- Covers the rails and belts on the front of a horizontal beam, while two carriages run behind it and their heads run in front.
- Datum: the rail face and the beam's middle. Four hexagon pillars, 7 across flats, end 45 out with M4 threads, at ±540 along and ±69 in height.
- Columns stand at both ends, 1,102 apart.
- The carriages reach 34 out. The heads' backs pass 48 out. Bridges join the two above and below, beyond ±85 in height.
- For service it must drop out downwards with the heads in place, once the lower bridges are off.
- It carries only itself. Dust, and hands now and then.
- 150 a year.

Between carriage and head there are 14 mm, and the pillars fix the inner face at 45. A sheet of 1.5 then ends at 46.5, which leaves 1.5 to the heads. Thin sheet 1,100 long would flap in that gap, so both long edges are folded back 11 towards the beam. They stop 1.5 short of the carriages.

The cover is 166 high, 2 clear of the bridges, and 1 short of each column. On the way down its upper lip would catch the pillars, so the lip is cut away from 534 outwards.

Steel DC01 is laser-cut, folded and powder-coated; the four holes are 4.8 for M4. The weak point is flatness: about 12 N pulling at mid-length is enough to bring the sheet to the heads, and as much pushing brings its lips to the carriages. So each cover needs a straightedge check, and as drawn it fails the brief's hands now and then. Two more pillars must stand at mid-length, at ±74 in height, where neither carriages nor heads reach; the cover then needs two more holes, and a gap 12 wide in its upper lip to pass them on the way down. Half the span bends an eighth as much, so closing the 1.5 then takes about 50 N at an edge and more between the edges. Until that is done, hands stay off it while the heads run.

CAD program (OpenSCAD, mm):

```openscad
// Beam cover. From the beam's middle on the rail face, x runs along the beam, y up and z out towards the heads.

$fn = 96;
eps = 0.01;

BOTH = [-1, 1];

COVER = 1.5;
BASE_X = 550;
COLUMN_SHIM = 1;  // with BASE_X, half the distance between the columns
PORTAL_X = BASE_X + COLUMN_SHIM;
BEAM_HALF = 83;
FASCIA_U = 540;
FASCIA_V = 69;
FASCIA_H = 45;
BLOCK_H = 24;
CARRIAGE_T = 10;
CARRIAGE_H = BLOCK_H + CARRIAGE_T;

face = FASCIA_H + COVER;
lip_z = CARRIAGE_H + 1.5;
bend_r = COVER;  // inner radius
notch_x = FASCIA_U - 6;

// A section from bottom to top, with its two top corners rounded.
module crowned(half, bottom, top, r) {
    hull() {
        translate([-half, bottom]) square([2 * half, top - r - bottom]);
        for (s = BOTH)
            translate([s * (half - r), top - r]) circle(r);
    }
}

// Sheet of thickness COVER, bent into a lip along both long sides.
module folded(length) {
    rotate([90, 0, 90])
        linear_extrude(length, center = true)
            difference() {
                crowned(BEAM_HALF, lip_z, face, bend_r + COVER);
                crowned(BEAM_HALF - COVER, lip_z - eps, face - COVER, bend_r);
            }
}

difference() {
    folded(2 * (PORTAL_X - 1));

    // the upper lip passes between the spacers: with the two lower bridges out, the cover drops from behind the heads
    for (s = BOTH)
        translate([s > 0 ? notch_x : -PORTAL_X, BEAM_HALF - 2 * COVER, CARRIAGE_H])
            cube([PORTAL_X - notch_x, 2 * COVER + eps, face - CARRIAGE_H + eps]);

    for (x = BOTH * FASCIA_U, y = BOTH * FASCIA_V)
        translate([x, y, face - COVER - eps])
            cylinder(d = 4.8, h = COVER + 2 * eps);
}
```
